- Fixed part of a crop-spraying drone's motor: bolts to the arm, carries stator and rotor bearings. 1,500 a year.
- Heights in mm from the arm's face, angles from the lead exit.
- Arm screws: four M4 on 32 mm at 0°; four M4 on 40 mm and four M3 on 30 mm at 45°.
- Bearings 15 × 24 × 5, starting at 7.2 and 27. Lift pulls the lower one up: 160 N, proof 540 N. Hub moment 10 N m.
- Stator: bore 60, from 11 to 29; key radius 3.1, centred 32.4 out at 4°; 5.7 N m. Its winding hangs to 3.7, outside radius 31.7.
- Rotor: ring above 8.5; skirt of 28 bore down to 29.
- Cap: 25 × 1.2, flush; barbs 24.7 across catch at 5.45.
- Lead grommet: window 14 × 7.3, 36.45 out, neck 2.5 long, flared inside to 18.4 × 8.6.
- Coils need air from below. Mist, rain, 90 °C and more.

Bearings and stator must share one axis, so I turn the base from 6061-T6 bar with both bearing seats and the stator seat in one chucking, then mill and anodise it.

The bearings sit in a 26.8 mm column, which leaves 1.4 mm of wall round them and 0.6 mm to the rotor's skirt. A 22 mm bore between the seats leaves the shoulder that takes the lift. The column's root has a 2.3 mm radius for the hub moment. The seats are 23.98 mm; that press is gone near 92 °C, so the rings are bonded too.

The stator seat is 59.88 mm, with 0.06 mm a side for adhesive and a keyway of 3.2 mm radius. A 7 mm floor gives the arm's screws their thread. Outside it the flange thins to 2.5 mm, which keeps 1.2 mm clear of the winding. Seven vents and four slots, all 10 mm wide, let air in.

The part in CadQuery (millimetres):

```python
"""Base."""

import math
import cadquery as cq

OUTER_D = 91.6
BREAK = 0.2  # broken edges
LEAD_IN = 0.3  # chamfers of bores and spigots
BEARING_D = 24
BEARING_W = 5
LOWER_BEARING_Z, UPPER_BEARING_Z = 7.2, 27
LOWER_SHOULDER_Z = LOWER_BEARING_Z + BEARING_W
BEARING_SEAT = BEARING_D - 0.02  # N7; heat takes this press away at 90 C, so the rings are bonded as well
STATOR_Z, STACK_H = 11, 18  # stack height
TOOTH_ANGLE = 4
STATOR_BORE = 60
KEY_R = 3.2
KEY_DEPTH = 0.8
KEY_X = STATOR_BORE / 2 - KEY_DEPTH + KEY_R
RIM_H, RIM_CHAMFER, RIM_BORE = 7.5, 1, 88.6
RIM_GROOVE_Z, RIM_GROOVE_W, RIM_GROOVE_DEPTH = 4.6, 0.7, 0.4
FLANGE_T, FLOOR_T = 2.5, 7
STACK_PLAY = 0.12  # room for the epoxy that bonds the stack
SHOULDER_D, SEAT_D, SEAT_BORE = 62, STATOR_BORE - STACK_PLAY, 56
SHOULDER_CHAMFER = 0.4  # the winding passes this edge
SEAT_TOP, SEAT_CHAMFER = STATOR_Z + STACK_H + 0.5, 0.5
RELIEF_W, RELIEF_DEPTH = 0.7, 0.2  # undercut at the stator's shoulder
COLUMN_D, COLUMN_TOP, COLUMN_BORE = 26.8, UPPER_BEARING_Z + BEARING_W, 22
ROOT_R = 2.3  # the column's root carries the propeller's moments
RECESS_D, RECESS_DEPTH = 25.2, 1.3
LIP_D, CATCH_D, CATCH_Z, CATCH_W = 24.1, 24.9, 5.3, 1.1  # snap groove
VENTS, VENT_PITCH, VENT_R, VENT_W, VENT_ARC = 7, 47, 37.3, 10, 23.5
VENT_ANGLES = [180 + VENT_PITCH * (k - VENTS // 2) for k in range(VENTS)]
SLOTS, SLOT_R, SLOT_W, SLOT_ARC, SLOT_DEPTH = 4, 24.4, 10, 50, 7.5
WINDOW_X, WINDOW_L, WINDOW_W, WINDOW_CORNER = 36.45, 7.3, 14, 3  # for the lead grommet
FLARE_L, FLARE_W = 8.6, 18.4  # the window is countersunk from inside, for the outer leads' bends
MOUNT_HOLES = 4
MOUNT_SETS = [(4, 32, 0), (4, 40, 45), (3, 30, 45)]  # ISO metric thread, pitch circle, first angle
MOUTH = 0.15  # chamfer of tapped holes


def polar(radius, angle, z=0):
    return cq.Vector(radius * math.cos(math.radians(angle)), radius * math.sin(math.radians(angle)), z)


def turned(*corners):
    """A solid turned about Z from an outline through (diameter, height) corners."""
    return (
        cq.Workplane("XZ")
        .polyline([(d / 2, z) for d, z in corners])
        .close()
        .revolve(360, (0, 0, 0), (0, 1, 0))
    )


def arc_slot(radius, angle, arc, width, depth):
    """A round-ended slot along an arc centred on the given angle, from z = 0 up."""
    first, last = angle - arc / 2, angle + arc / 2
    inner, outer = radius - width / 2, radius + width / 2
    start = polar(inner, first)
    return (
        cq.Workplane("XY")
        .moveTo(start.x, start.y)
        .threePointArc(polar(inner, angle), polar(inner, last))
        .threePointArc(polar(radius, last) + polar(width / 2, last + 90), polar(outer, last))
        .threePointArc(polar(outer, angle), polar(outer, first))
        .threePointArc(polar(radius, first) + polar(width / 2, first - 90), start)
        .close()
        .extrude(depth)
    )


def rounded_rect(length, width):
    return cq.Sketch().rect(length, width).vertices().fillet(WINDOW_CORNER)


# flange with its rim, floor, stator seat and bearing column
base = turned(
    (0, 0), (OUTER_D - 2 * RIM_CHAMFER, 0), (OUTER_D, RIM_CHAMFER), (OUTER_D, RIM_H - BREAK), (OUTER_D - 2 * BREAK, RIM_H),
    (RIM_BORE, RIM_H), (RIM_BORE, FLANGE_T), (SHOULDER_D, FLANGE_T), (SHOULDER_D, STATOR_Z - SHOULDER_CHAMFER), (SHOULDER_D - 2 * SHOULDER_CHAMFER, STATOR_Z),
    (SEAT_D - 2 * RELIEF_DEPTH, STATOR_Z), (SEAT_D - 2 * RELIEF_DEPTH, STATOR_Z + RELIEF_W), (SEAT_D, STATOR_Z + RELIEF_W),
    (SEAT_D, SEAT_TOP - SEAT_CHAMFER), (SEAT_D - 2 * SEAT_CHAMFER, SEAT_TOP), (SEAT_BORE, SEAT_TOP), (SEAT_BORE, FLOOR_T),
    (COLUMN_D, FLOOR_T), (COLUMN_D, COLUMN_TOP - LEAD_IN), (COLUMN_D - 2 * LEAD_IN, COLUMN_TOP), (0, COLUMN_TOP))
base = (
    base.edges("%CIRCLE")
    .filter(lambda e: abs(e.Center().z - FLOOR_T) < 1e-4 and abs(e.radius() - COLUMN_D / 2) < 1e-4)
    .fillet(ROOT_R)
)

# cap recess, snap groove and the two bearing seats with their shoulder
base = base.cut(turned(
    (0, 0), (RECESS_D, 0), (RECESS_D, RECESS_DEPTH), (LIP_D + 2 * LEAD_IN, RECESS_DEPTH), (LIP_D, RECESS_DEPTH + LEAD_IN), (LIP_D, CATCH_Z),
    (CATCH_D, CATCH_Z), (CATCH_D, CATCH_Z + CATCH_W), (BEARING_SEAT + 2 * LEAD_IN, CATCH_Z + CATCH_W), (BEARING_SEAT, CATCH_Z + CATCH_W + LEAD_IN),
    (BEARING_SEAT, LOWER_SHOULDER_Z), (COLUMN_BORE, LOWER_SHOULDER_Z), (COLUMN_BORE, UPPER_BEARING_Z), (BEARING_SEAT, UPPER_BEARING_Z),
    (BEARING_SEAT, COLUMN_TOP - LEAD_IN), (BEARING_SEAT + 2 * LEAD_IN, COLUMN_TOP), (0, COLUMN_TOP)))

# groove round the rim
base = base.cut(
    cq.Workplane("XY", origin=(0, 0, RIM_GROOVE_Z))
    .circle(OUTER_D / 2 + 1)
    .circle(OUTER_D / 2 - RIM_GROOVE_DEPTH)
    .extrude(RIM_GROOVE_W)
)

# coil vents and the lead window
for angle in VENT_ANGLES:
    base = base.cut(arc_slot(VENT_R, angle, VENT_ARC, VENT_W, FLANGE_T))
base = base.cut(
    cq.Workplane("XY", origin=(WINDOW_X, 0, 0))
    .placeSketch(rounded_rect(WINDOW_L, WINDOW_W))
    .extrude(FLANGE_T)
)
base = base.cut(
    cq.Workplane("XY", origin=(WINDOW_X, 0, FLANGE_T))
    .placeSketch(rounded_rect(FLARE_L, FLARE_W))
    .extrude(-FLANGE_T, taper=45)
)

# air slots through the floor
for k in range(SLOTS):
    base = base.cut(arc_slot(SLOT_R, 360 * k / SLOTS, SLOT_ARC, SLOT_W, SLOT_DEPTH))

# keyway that clocks the stack
base = base.cut(
    cq.Workplane("XY", origin=polar(KEY_X, TOOTH_ANGLE, STATOR_Z).toTuple())
    .circle(KEY_R)
    .extrude(SEAT_TOP - STATOR_Z)
)

# tapped mounting holes
for thread, circle, first in MOUNT_SETS:
    hole = turned(
        (0, 0), (thread + 2 * MOUTH, 0), (thread, MOUTH), (thread, FLOOR_T + ROOT_R), (0, FLOOR_T + ROOT_R)).val()
    base = base.cut(
        cq.Workplane("XY")
        .polarArray(circle / 2, first, 360, MOUNT_HOLES)
        .eachpoint(lambda loc: hole.moved(loc))
    )

result = base
```
